Around the tail of a warehouse robot, a low wall closes the gap above the floor and backs a rubber contact edge. Heights are from the floor, lengths from the wheel axle. The contact edge's back has sides 644 mm apart, corners of radius 122 and a rear arc of radius 672 that reaches 457 back. Its M4 threads are 46 high: two at the rear, 185 each side of the middle, and one on each side at 255. Its lead needs a 12 mm hole on the right at 215, 46 high.

Inside, a 3 mm steel floor plate at 25 to 28 high meets the wall across the middle 328 mm. Frame lugs offer an M5 thread on each side at 150, 50 high. The cover's lower edge is 75 high and 3 mm outside. The tyre reaches 90 back. People handle the tail in service, with the cover off; 300 a year.

The shape is one band with constant height, so I laser it flat from 2 mm S235 and roll it. The blank is about 1,180 x 57 mm, and every hole is cut while it is flat.

It runs from 25 to 82 above the floor, level with the floor plate's underside and 7 mm up behind the cover, so no gap shows. Its ends stop 102 from the axle, 12 clear of the tyre.

The floor plate is welded to it across the rear. The long sides are free, so each is screwed to its lug. Rolling scatters their length, so those holes are slots 5.5 high and 4 mm longer than they are wide. Four 4.5 mm holes take the contact edge's screws.

Both rims and the ends are broken by 0.4 mm, because hands meet them. The upper rim lies behind the cover, but the cover comes off before the tail does; left as cut, the rim would then offer the hands about 1,180 mm of sharp edge. The 2 mm edges across the corners of the ends are broken as well.

The part in build123d (millimetres):

```python
"""Tail skirt. The floor is z = 0, the wheel axle y = 0, and the rear points to -y; the "nose" below is the rear arc."""

import math
from build123d import *

LENGTH, WIDTH, NOSE_R, CORNER_R = 950, 680, 690, 140  # over the contact edges
EDGE_Z = 46
EDGE_SCREW_X, EDGE_SCREW_Y, EDGE_LEAD = 185, 255, (215, 12)
SKIRT_IN, SKIRT_T, SKIRT_TOP, SKIRT_END = 18, 2, 82, 102
EDGE_BREAK = 0.4  # on cut metal edges that a hand meets
FLOOR_Z = 25
SKIRT_SCREW = (150, 50)
SKIRT_SLOT = 4
CLEAR = {3: 3.4, 4: 4.5, 5: 5.5, 6: 6.6, 8: 9, 10: 11}
SIDES = (1, -1)


def polar(radius, angle, about=(0, 0)):
    return about[0] + radius * math.cos(math.radians(angle)), about[1] + radius * math.sin(math.radians(angle))


def upright(x, at=(0, 0), turn=0, way=1):
    """A place across the robot: the piece's z runs along way * x, its x lies at turn from +y toward +z."""
    return Location(Plane((x, *at), x_dir=(0, *polar(1, turn)), z_dir=(way, 0, 0)))


def on_nose(x, z, inset, lean=0):
    """A place on the nose's arc, its z pointing outward."""
    angle = math.degrees(math.asin(x / (NOSE_R - inset)))
    return Pos(0, NOSE_R - LENGTH / 2, z) * Rot(0, 0, angle) * Pos(0, inset - NOSE_R, 0) * Rot(90 - lean, 0, 0)


BODY = (LENGTH, WIDTH, NOSE_R, CORNER_R)
EDGE_SCREWS = [on_nose(s * EDGE_SCREW_X, EDGE_Z, SKIRT_IN) for s in SIDES] + [upright(s * (WIDTH / 2 - SKIRT_IN), (-EDGE_SCREW_Y, EDGE_Z), way=s) for s in SIDES]


def plan_arcs(sizes, inset):
    """Half width, y of the corners' centres, half angle of the nose, and the two radii of a plan outline."""
    length, width, nose, corner = sizes
    angle = math.degrees(math.asin((width / 2 - corner) / (nose - corner)))
    return width / 2 - inset, length / 2 - nose + polar(nose - corner, angle)[0], angle, nose - inset, corner - inset


def plan(sizes, inset=0):
    """A plan outline with straight sides, arched ends and round corners, moved in by inset."""
    x, y, angle, nose, corner = plan_arcs(sizes, inset)
    tx, ty = polar(corner, 90 - angle, (x - corner, y))
    with BuildSketch() as outline:
        with BuildLine():
            for s in SIDES:
                Line((s * x, -s * y), (s * x, s * y))
                RadiusArc((s * x, s * y), (s * tx, s * ty), -corner)
                RadiusArc((s * tx, s * ty), (-s * tx, s * ty), -nose)
                RadiusArc((-s * tx, s * ty), (-s * x, s * y), -corner)
        make_face()
    return outline.sketch


def skirt_slot():
    with BuildSketch() as slot:
        with Locations((-SKIRT_SCREW[0], SKIRT_SCREW[1])):
            SlotCenterToCenter(SKIRT_SLOT, CLEAR[5])
    return slot.sketch


opening = skirt_slot()

with BuildPart() as band:
    with BuildSketch(Plane.XY.offset(FLOOR_Z)):
        add(plan(BODY, SKIRT_IN))
        add(plan(BODY, SKIRT_IN + SKIRT_T), mode=Mode.SUBTRACT)
    extrude(amount=SKIRT_TOP - FLOOR_Z)
    split(bisect_by=Plane.XZ.offset(SKIRT_END), keep=Keep.TOP)
    chamfer(band.edges(), EDGE_BREAK)  # the upper rim too: hands meet it once the cover is off
    with Locations(*EDGE_SCREWS):
        Cylinder(CLEAR[4] / 2, 4 * SKIRT_T, mode=Mode.SUBTRACT)
    with Locations(upright(WIDTH / 2 - SKIRT_IN, (-EDGE_LEAD[0], EDGE_Z))):  # the contact edge's lead
        Cylinder(EDGE_LEAD[1] / 2, 4 * SKIRT_T, mode=Mode.SUBTRACT)
    extrude(Plane.YZ * opening, amount=WIDTH / 2, both=True, mode=Mode.SUBTRACT)

result = band.part
```
